A safety laser scanner looks out of each rear corner of a driverless truck, level with the floor, over a range of some metres. It hangs head down from the part wanted here.

The scanner is 56 mm square, weighs 0.3 kg and has two M4 threads in its top, 32 mm apart across the truck. Its lead leaves from the middle of that top. The scanner's axis must stand 94 mm behind an upright steel wall. The wall has two M5 threads, 28 mm apart on a level line, 34 mm above the scanner's top face. A deck closes the space 62 mm above that face.

The wall is part of a welded frame, so the scan's height and its sideways tilt must be adjustable by about 2 mm at each screw. Each truck has two, which makes 2,000 a year.

What counts is the angle of the scan, not strength. An arm of 4 mm sheet, 50 mm wide, tilts by only about 0.01 degree under the scanner's 3 N at 94 mm. At 4 m that moves the beam by 1 mm.

The bracket is one angle, laser-cut from galvanised sheet and folded once. The arm is 110 mm long, which leaves 16 mm beyond the scanner's axis. It has two 4.5 mm holes for the screws and a 14 mm hole between them for the lead. The leg rises 50 mm along the wall and ends 12 mm below the deck.

The leg's two upright slots are 5.5 mm wide and 10 mm long. Each lets its screw move 2.5 mm up or down: both together set the height, one against the other the sideways tilt. Tilt fore and aft is not adjustable and depends on the fold and on the wall's own lean: 1 degree of either moves the beam by 70 mm at 4 m. So the fold's angle is checked, and the beam's height is then measured at 4 m on each truck. Where it is out, the scanner comes off and the arm is bent true before the truck drives. The piece is symmetrical and fits both sides.

The part in CadQuery (millimetres):

```python
"""Rear scanner bracket."""

import cadquery as cq

LEG_X = 340
BULK_Y = -127
SCANNER_SCREW_X = 16
REAR_SCANNER = (LEG_X, -33, 164)
BRACKET_W, BRACKET_H, BRACKET_BOLT_X, BRACKET_BOLT_Z, BRACKET_SLOT = 50, 50, 14, 34, 10
PANEL_T = 4
CLEAR = {3: 3.4, 4: 4.5, 5: 5.5, 6: 6.6, 8: 9, 10: 11, 12: 13.5}  # ISO 273
SIDES = (1, -1)


def both(*points):
    """The points, and their images on the left."""
    return [(side * x, *rest) for side in SIDES for x, *rest in points]


def make_rear_scanner_bracket():
    """Its leg is screwed to the bulkhead on y = 0, in slots that level the scan; the scanner hangs under z = 0."""
    reach = REAR_SCANNER[1] - BULK_Y
    bracket = (
        cq.Workplane("YZ")
        .moveTo(0, BRACKET_H)
        .lineTo(0, 2 * PANEL_T)
        .tangentArcPoint((2 * PANEL_T, 0), relative=False)
        .lineTo(reach + 16, 0)
        .lineTo(reach + 16, PANEL_T)
        .lineTo(2 * PANEL_T, PANEL_T)
        .tangentArcPoint((PANEL_T, 2 * PANEL_T), relative=False)
        .lineTo(PANEL_T, BRACKET_H)
        .close()
        .extrude(BRACKET_W / 2, both=True)
    )
    for d, places in ((CLEAR[4], both((SCANNER_SCREW_X, reach))), (14, [(0, reach)])):
        bracket = bracket.cut(cq.Workplane("XY").pushPoints(places).circle(d / 2).extrude(PANEL_T))
    slots = (
        cq.Workplane("XZ")
        .pushPoints(both((BRACKET_BOLT_X, BRACKET_BOLT_Z)))
        .slot2D(BRACKET_SLOT, CLEAR[5], 90)
        .extrude(-PANEL_T)
    )
    return bracket.cut(slots)


result = make_rear_scanner_bracket()
```
